One cheek of a C-frame press. x runs back from the ram's axis, z up from the floor, in mm.
- Load: 100 kN on the ram's axis, half the press force, opens the C.
- A throat plate 25.4 thick and 378 wide, front face at x 210, is shared equally with the opposite cheek.
- The table, 360 deep and centred on the axis, stands on a machined bed at z 760; its top is at 825. A sill behind it tops out at z 820.
- The head begins at z 1095 and ends at 1650, from x -68 to 510. The base runs from x -175 to 828 and starts at z 45.
- A tray lies on the base at z 880, behind x 510; its M8 screws enter the cheek's edge at x 560 and 780.
- M6 barrier rods at (-150, 663), (228, 663), (-45, 1166), (228, 1166); a 16 cable bush at (252, 600).
- Clear throat: at least 180.
- 60 a year.

The cheek has to resist being bent open and give every cross plate a weld face. I cut it in one piece from 15.88 mm S235: it welds well, and an unbroken contour puts no joint in the throat.

The throat edge stands at x 200, which leaves a column 310 deep. With its half of the throat plate, 100 kN on a 290 mm lever gives about 42 MPa at that edge. The upper throat corner has a 35 mm radius to ease the local peak.

Behind the table the edge steps forward to x 181, 1 mm clear of it, up to the sill at z 820. A 15 mm radius relief is cut under that step, so the bed can be machined without a sharp inner corner.

The M6 holes go right through; the M8 holes enter the edge 20 deep, in the middle of the thickness. Six blind 4.2 mm holes lie in the inner face near the head's front.

The part in FreeCAD (millimetres):

```python
"""Left side plate, drawn flat: x is the brief's x, y is the brief's z, and z runs inward from the outer face."""

import math

import FreeCAD as App
import Part
from FreeCAD import Vector

Y = Vector(0, 1, 0)
Z = Vector(0, 0, 1)
SIDES = (-1, 1)  # right, left
PLATE_16 = 15.88
SOLE = 45  # the skids' thickness
HALF = 205  # over the side plates
FRONT, HEAD_FRONT, THROAT, COLUMN_BACK = -175, -68, 200, 510
BACK = 828
BED_Z = 760
HEAD_Z = 1095
TOP_Z = 1650
TRAY_Z = 880
THROAT_R = 35
SILL_R = 15
SILL_X = 181
SILL_Z = 820
SILL_RELIEF = 15
SPARE_HOLES = [(-56, z) for z in (1110, 1134, 1182, 1205, 1614, 1637)]  # x, z, inside the left side plate
TRAY_SCREWS = [(x, s * (HALF - PLATE_16 / 2)) for x in (50, 270) for s in SIDES]
BAR = 30
RAIL_X1 = 243
RAIL_ZS = (663, 1166)
REAR_POST_X = RAIL_X1 - BAR / 2
FRONT_STRUT_XS = (-150, -45)
STRUTS = [(x, z) for front, z in zip(FRONT_STRUT_XS, RAIL_ZS) for x in (front, REAR_POST_X)]
CURTAIN_ENTRY = (252, 600)
WIDE_GROMMET = (11, 16)


def line(*points):
    """The straight edges through points (x, y)."""
    return Part.makePolygon([Vector(x, y, 0) for x, y in points]).Edges


def arc(*points):
    """An arc through three points (x, y)."""
    return [Part.Arc(*[Vector(x, y, 0) for x, y in points]).toShape()]


def drill(starts, way, d, depth):
    return [Part.makeCylinder(d / 2, depth, Vector(*start), way) for start in starts]


def side_plate():
    bulge = 1 - math.sqrt(0.5)  # along x and along y, from a square corner to the middle of its arc, per radius
    edges = line((SILL_X - 2 * SILL_RELIEF, BED_Z), (FRONT, BED_Z), (FRONT, SOLE), (BACK, SOLE), (BACK, TRAY_Z),
                 (COLUMN_BACK, TRAY_Z), (COLUMN_BACK, TOP_Z), (HEAD_FRONT, TOP_Z), (HEAD_FRONT, HEAD_Z),
                 (THROAT - THROAT_R, HEAD_Z))
    edges += arc((THROAT - THROAT_R, HEAD_Z),
                 (THROAT - bulge * THROAT_R, HEAD_Z - bulge * THROAT_R),
                 (THROAT, HEAD_Z - THROAT_R))
    edges += line((THROAT, HEAD_Z - THROAT_R), (THROAT, SILL_Z + SILL_R))
    edges += arc((THROAT, SILL_Z + SILL_R),
                 (THROAT - bulge * SILL_R, SILL_Z + bulge * SILL_R),
                 (THROAT - SILL_R, SILL_Z))
    edges += line((THROAT - SILL_R, SILL_Z), (SILL_X, SILL_Z), (SILL_X, BED_Z))
    edges += arc((SILL_X, BED_Z),
                 (SILL_X - SILL_RELIEF, BED_Z - SILL_RELIEF),
                 (SILL_X - 2 * SILL_RELIEF, BED_Z))
    plate = Part.Face(Part.Wire(edges)).extrude(Z * PLATE_16)

    holes = drill([(x, z, 0) for x, z in STRUTS], Z, 6, PLATE_16)
    holes += drill([(*CURTAIN_ENTRY, 0)], Z, WIDE_GROMMET[1], PLATE_16)
    holes += drill([(COLUMN_BACK + x, TRAY_Z, PLATE_16 / 2) for x, _ in TRAY_SCREWS[::2]], -Y, 8, 20)
    return plate.cut(holes)


side = side_plate()
side = side.cut(drill([(x, z, PLATE_16) for x, z in SPARE_HOLES], -Z, 4.2, 10))

result = side
Part.show(result)
```
